This part carries a robotic mower's drive wheel on the side of its chassis, and holds the gearmotor behind it. Measured outward from its seat:

- Chassis seat with 3.9 mm tapping screws at ±25 by ±25 mm. A gasket 62 mm square lies between.
- Gearmotor behind the same gasket: four M3 threads on a 42 mm circle, and a spigot of 27.9 mm that enters by 1 mm.
- Wheel shaft of 12 mm in two ball bearings 12 x 28 x 8, at 1 to 9 and 13 to 21 mm.
- Shaft seal 12 x 24 x 5 outside the bearings.
- The wheel's hub begins at 30.2 mm.
- Up to 100 N on the tread, 44.7 mm out; 4.5 Nm of motor reaction.
- The bearing rings must stay tight for the mower's life, wet or dry.
- Mud and hosing outside, electronics behind.
- 60,000 a year.

Tight bearings in a wet place settle the material. The bore is 27.92 mm, 0.08 mm under the rings. Glass-filled nylon grows about 0.3 % when wet, which is 0.08 mm on 28 mm and would free them. Glass-filled PBT takes up almost no water.

It is moulded at this volume, but a moulded bore needs draft, so the bearing seat is bored afterwards in one pass for both rings. The outer bearing sees 100 x 39.7 / 12 = 331 N, or 1.5 MPa on its seat.

A plate 62 mm square and 3.5 mm thick carries a barrel with walls a little over 3 mm. Four ribs run from the barrel toward the corner screws, where the wheel's bending moment goes. A lip at 21 to 23 mm stops the outer bearing and separates it from the seal's 24 mm seat. The barrel ends at 29 mm, 1.2 mm short of the wheel's hub.

The model, in CadQuery:

```python
"""Drive flange."""

import math
import cadquery as cq


def polar(r, degrees):
    return r * math.cos(math.radians(degrees)), r * math.sin(math.radians(degrees))


DRAFT = math.tan(math.radians(0.75))
SIDES = (-1, 1)
FLANGE = 62
FLANGE_HOLE = 25
GEAR_PCD = 42
BEARING_BORE = 27.92
FLANGE_SCREWS = [(a * FLANGE_HOLE, b * FLANGE_HOLE) for a in SIDES for b in SIDES]
GEAR_SCREWS = [polar(GEAR_PCD / 2, 90 * k) for k in range(4)]


def turned(profile):
    """A profile of (r, z) corners revolved about z."""
    return cq.Workplane("XZ").polyline(profile).close().revolve(360, (0, 0, 0), (0, 1, 0))


plate = (
    cq.Workplane("XY")
    .placeSketch(cq.Sketch().rect(FLANGE, FLANGE).vertices().fillet(6))
    .extrude(3.5, taper=math.degrees(math.atan(0.1 / 3.5)))
)
boss = turned([(0, 3), (17.4, 3), (17.2, 22), (15.2, 24), (15, 29), (0, 29)])
bore = turned([
    (0, 0), (14.4, 0), (BEARING_BORE / 2, 0.6), (BEARING_BORE / 2, 21), (11.6, 21),
    (11.6, 23), (12, 23), (12, 28.4), (12.4, 29), (0, 29),
])

# A rib thicker toward its root
root = 0.9 + 16 * DRAFT
rib = (
    cq.Workplane("YZ", origin=(16, 0, 0))
    .polyline([(-root, 3), (root, 3), (0.9, 19), (-0.9, 19)])
    .close()
    .extrude(13)
    .intersect(
        cq.Workplane("XZ")
        .polyline([(16, 3), (29, 3), (29, 5), (16, 18)])
        .close()
        .extrude(4, both=True)
    )
)

flange = plate.union(boss)
for k in range(4):
    flange = flange.union(rib.rotate((0, 0, 0), (0, 0, 1), 45 + 90 * k))

result = (
    flange.cut(bore)
    .faces("<Z").workplane(origin=(0, 0, 0))
    .pushPoints(FLANGE_SCREWS).hole(4.3)
    .faces("<Z").workplane(origin=(0, 0, 0))
    .pushPoints(GEAR_SCREWS).hole(3.4)
)
```
